- Job: carries one end of a 30 mm linkage pin in a fork lug, and passes the pin's axial clamping from the lug to a bearing's inner ring.
- Datum: the lug's inner face, on the pin's axis.
- Lug: 34 mm bore. One lug is 16 mm thick to the seat of its end cap, the other 26 mm. The same part serves both, and the cap must bear on the lug only.
- Bearing: its inner ring starts 2 mm from the datum, outside the lug, with a face from 30 to 37.5 mm across. The outer ring, which turns, begins at 38.1 mm.
- The pin, ground to 29.99 mm, slides in once the bearings are in place.
- Radial load: 6.5 kN, reversing.
- Quantity: 300 a year.

The lug's bore is wider than the pin and stops 2 mm short of the bearing, so one flanged sleeve closes both gaps. The flange is 2 mm thick and 37.5 mm across: it covers the inner ring's face out to its edge and stays 0.3 mm inside the turning outer ring.

The body is 15 mm long. That is 1 mm less than the thinner lug, so the end cap always pulls on the lug and never on the bush. Pressure from the pin is 6,500 / (30 × 15) = 14 MPa, low for steel on steel.

I turn it from C45 bar and grind bore and seat. The outside is 34.02 mm for a light press in the lug, with a tapered lead at its end. The press closes the 30 mm bore by about 0.016 mm, which would stop the 29.99 mm pin, so the bore is honed back to 30 mm in the lug; the pin then slides in by hand. A relief groove 2 mm wide and 0.3 mm deep parts the seat from the flange: without it the grinding wheel would leave a radius there, and hold the flange off the lug's sharp edge. The seat still bears on the lug over 11.5 mm, at 6,500 / (34 × 11.5) = 17 MPa. Blackening protects the exposed flange.

The model, in build123d:

```python
"""Pin bush."""

from build123d import *

def point(axis, u, v, w):
    """The point at u, v in a sketch across that axis, w along it."""
    return Vector({"x": (w, u, v), "y": (u, w, v), "z": (u, v, w)}[axis])


def half_section(profile, axis="z", centre=(0, 0)):
    """The sketch of a round piece from its corners (r, w) or (r, w, radius)."""
    spots = [point(axis, centre[0] + p[0], centre[1], p[1]) for p in profile]
    face = Face(Wire.make_polygon(spots))
    for spot, p in zip(spots, profile):
        if len(p) > 2:
            face = face.fillet_2d(p[2], [face.vertices().sort_by_distance(spot)[0]])
    return face


TIGHT = 0.02


def revolved(profile, *less):
    with BuildPart() as piece:
        revolve(half_section(profile), Axis.Z)
        if less:
            add(list(less), mode=Mode.SUBTRACT)
    return piece.part


ROD_BEARING = (30, 55, 17)
ROD_EYE_WIDTH = 38
FORK_SLOT = 42
PIN = ROD_BEARING[0]
PIN_BUSH = 34
PIN_GAP = (FORK_SLOT - ROD_EYE_WIDTH) / 2
CONE_FACE = 37.5
BUSH_LENGTH = 15
RELIEF_WIDTH, RELIEF_DEPTH = 2, 0.3  # in the ground seat, so that the flange lies flat on the lug
PIN_BUSH_PROFILE = [(PIN / 2 + 0.8, -PIN_GAP), (CONE_FACE / 2, -PIN_GAP), (CONE_FACE / 2, 0), ((PIN_BUSH + TIGHT) / 2 - RELIEF_DEPTH, 0),
                    ((PIN_BUSH + TIGHT) / 2 - RELIEF_DEPTH, RELIEF_WIDTH), ((PIN_BUSH + TIGHT) / 2, RELIEF_WIDTH), ((PIN_BUSH + TIGHT) / 2, BUSH_LENGTH - 1.5), (PIN_BUSH / 2 - 0.5, BUSH_LENGTH),
                    (PIN / 2, BUSH_LENGTH), (PIN / 2, 0.8 - PIN_GAP)]

result = revolved(PIN_BUSH_PROFILE)
```
